Users of a robot base bring cables out at the edge of its deck, and the cables have plugs on both ends that must stay on.

- Fits a notch in a 3.04 mm aluminium plate. The notch is 20 wide with a half-round end, and opens to the plate's edge. Datum: the centre of the half-round, 3 mm inside that edge.
- The plate rests on a metal ledge whose inner edge passes under the datum and which runs outward from there. Nothing may get between plate and ledge. The hull's rim stands 0.3 mm outside the plate's edge, level with the plate's top.
- Holds a 4 mm cable that hangs straight down, clear of the ledge. Now and then a thicker cable is used.
- The cable goes in and out by hand from the side, with the plate lifted.
- Stays in its notch while the plate is handled.
- Indoor use, 1,000 a year.

A plug can't pass a closed ring, so the grommet is a half-round body cut off flush with the plate's edge. It is moulded in EPDM, which is soft enough to snap over a cable; a slide in the mould forms the groove.

The groove is 2.74 mm high for a 3.04 mm plate, so the lips pinch it by 0.3 mm and the grommet stays put. The body is 26 mm across, which gives lips 3 mm wide. The lower lip stops 1.5 mm short of the ledge, so the plate still lies flat.

The cable sits in a 4.4 mm eye, 3 mm inward of the datum. A 4 mm cable there hangs 1 mm clear of the ledge. It enters through a throat of 2 mm, which has to stretch and so keeps it in. The middle is a skin only 1.2 mm thick, with two 0.8 mm slits that make flaps, so a thicker cable can push them aside.

The slits run square to the throat (`GROMMET_SLIT_ANGLE`, 90 degrees), which leaves the corners where the throat meets the eye. A 4 mm cable that is drawn outward shifts by 0.23 mm and stops against them, 0.77 mm short of the ledge. Slits at 125 degrees cut these corners off and leave only thin tips 3.6 mm apart: the cable then shifts by 1.05 mm and touches the ledge.

CAD program (CadQuery, mm):

```python
"""Grommet. Half round, with a thin, slit skin. A cable is pressed in from the side, and the eye holds it over the inside of the hull."""

import cadquery as cq

PLATE_T = 3.04
GROMMET_D, GROMMET_NOTCH, GROMMET_LIP = 26, 20, 1.5
GROMMET_INSET, GROMMET_DISH, GROMMET_MOUTH, GROMMET_SKIN = 3, 15, 5, 1.2
GROMMET_EYE, GROMMET_EYE_AT, GROMMET_THROAT = 4.4, -3, 2  # a 4 mm cable snaps through the throat, and hangs 1 clear of the hull's ledge
GROMMET_SLIT, GROMMET_SLIT_ANGLE = 0.8, 90  # the skin is slit into flaps, which give for a thicker cable; square to the throat, the slits spare the corners that keep the cable in its eye
GROMMET_GROOVE = PLATE_T - 0.3  # the lips pinch the plate
GROMMET_BACK = 4.5  # the lower lip stops short of the hull's ledge

body = (
    cq.Workplane("XY", origin=(0, 0, -GROMMET_LIP))
    .circle(GROMMET_D / 2)
    .extrude(PLATE_T + 2 * GROMMET_LIP)
    .edges("%CIRCLE")
    .fillet(GROMMET_LIP - 0.5)
)

groove = (
    cq.Workplane("XY")
    .circle(GROMMET_D)
    .moveTo(GROMMET_NOTCH, -GROMMET_NOTCH / 2)
    .lineTo(0, -GROMMET_NOTCH / 2)
    .threePointArc((-GROMMET_NOTCH / 2, 0), (0, GROMMET_NOTCH / 2))
    .lineTo(GROMMET_NOTCH, GROMMET_NOTCH / 2)
    .close()
    .extrude(GROMMET_GROOVE)
)

upper_dish = cq.Solid.makeCone(
    GROMMET_DISH / 2 - 1, GROMMET_DISH / 2, 1,
    pnt=cq.Vector(0, 0, PLATE_T + GROMMET_LIP - 1),
)
lower_dish = cq.Solid.makeCone(
    GROMMET_DISH / 2, GROMMET_DISH / 2 - 1, PLATE_T + 2 * GROMMET_LIP - 1 - GROMMET_SKIN,
    pnt=cq.Vector(0, 0, -GROMMET_LIP),
)

slits = (
    cq.Workplane("XY")
    .slot2D(GROMMET_DISH - 2.4, GROMMET_SLIT, GROMMET_SLIT_ANGLE)
    .extrude(GROMMET_D, both=True)
)
eye = (
    cq.Workplane("XY")
    .center(GROMMET_EYE_AT, 0)
    .circle(GROMMET_EYE / 2)
    .extrude(GROMMET_D, both=True)
)
throat = (
    cq.Workplane("XY")
    .center(GROMMET_EYE_AT + GROMMET_DISH / 2, 0)
    .rect(GROMMET_DISH, GROMMET_THROAT)
    .extrude(GROMMET_D, both=True)
)
mouth = (
    cq.Workplane("XY")
    .center(GROMMET_INSET, 0)
    .circle(GROMMET_MOUTH / 2)
    .extrude(GROMMET_D, both=True)
)

back = cq.Workplane("XY", origin=(GROMMET_INSET - GROMMET_BACK, 0, -2 * GROMMET_LIP)).box(
    GROMMET_D, 2 * GROMMET_D, 2 * GROMMET_LIP, centered=(False, True, False)
)
front = cq.Workplane("XY", origin=(GROMMET_INSET, 0, 0)).box(
    GROMMET_D, 2 * GROMMET_D, 2 * GROMMET_D, centered=(False, True, True)
)

result = (
    body.cut(groove)
    .cut(upper_dish)
    .cut(lower_dish)
    .cut(throat)
    .cut(slits)
    .cut(eye)
    .cut(mouth)
    .cut(back)
    .cut(front)
)
```
